- Divides a pump stage: below it the impeller throws water outward, above it the water flows back in toward the shaft and then up to the next impeller.
- Heights in mm from its underside.
- Impeller: 105 across, its back 2.5 below.
- Shaft spacer: 21 across, turning at 2,920 rpm, passes through the middle.
- Chamber wall: 134 bore; 21 m³/h rises between it and this part.
- Above: seven return vanes, 13 high, from radius 30 outward, stand on the upper face. They tie it to the next chamber's floor, 1 mm stainless, which carries 0.145 MPa.
- Clean water, up to 90 °C.
- Five in a pump, so 30,000 a year.

A disc of 1 mm stainless sheet is enough, because the pressure on its two faces is nearly the same. What it does carry comes through the vanes: welded to them, it forms the lower skin of a sandwich that stiffens the chamber's floor. It is the same steel as the floor, so the welds are simple.

The disc is 108 mm across. It covers the impeller and leaves a 13 mm ring to the wall, where the water rises at 0.00583/(π × (0.067² − 0.054²)) = 1.2 m/s.

The centre hole is pierced small and then flanged upward to a 22 mm bore, 5.5 mm high. This collar, with a 4 mm radius at its foot, starts to turn the inflowing water up toward the next impeller. It also stiffens the edge of the hole. Between collar and spacer there is 0.5 mm a side: enough to run free, yet narrow enough that little water slips back down.

CAD program (OpenSCAD, mm):

```openscad
// Vane plate.

$fn = 192;

SHEET = 1;
VANE_PLATE_D = 108;
VANE_PLATE_BORE = 22;
VANE_PLATE_H = 5.5;

COLLAR_R = (VANE_PLATE_BORE + SHEET) / 2;
BEND_R = 4;        // inside radius between collar and plate
BEND_STEPS = 24;

// Points of an arc around centre c, from angle a to angle b.
function arc(c, r, a, b) =
    [for (i = [0 : BEND_STEPS])
        let (t = a + (b - a) * i / BEND_STEPS)
        c + r * [cos(t), sin(t)]];

// The section of the formed sheet: an upright collar bent out into a flat plate.
module sheet_outline(thickness) {
    inner = COLLAR_R - thickness / 2;
    outer = COLLAR_R + thickness / 2;
    bend = [outer + BEND_R, thickness + BEND_R];

    polygon(concat(
        [[inner, VANE_PLATE_H]],
        arc(bend, BEND_R + thickness, 180, 270),
        [[VANE_PLATE_D / 2, 0], [VANE_PLATE_D / 2, thickness]],
        arc(bend, BEND_R, 270, 180),
        [[outer, VANE_PLATE_H]]
    ));
}

rotate_extrude()
    sheet_outline(SHEET);
```
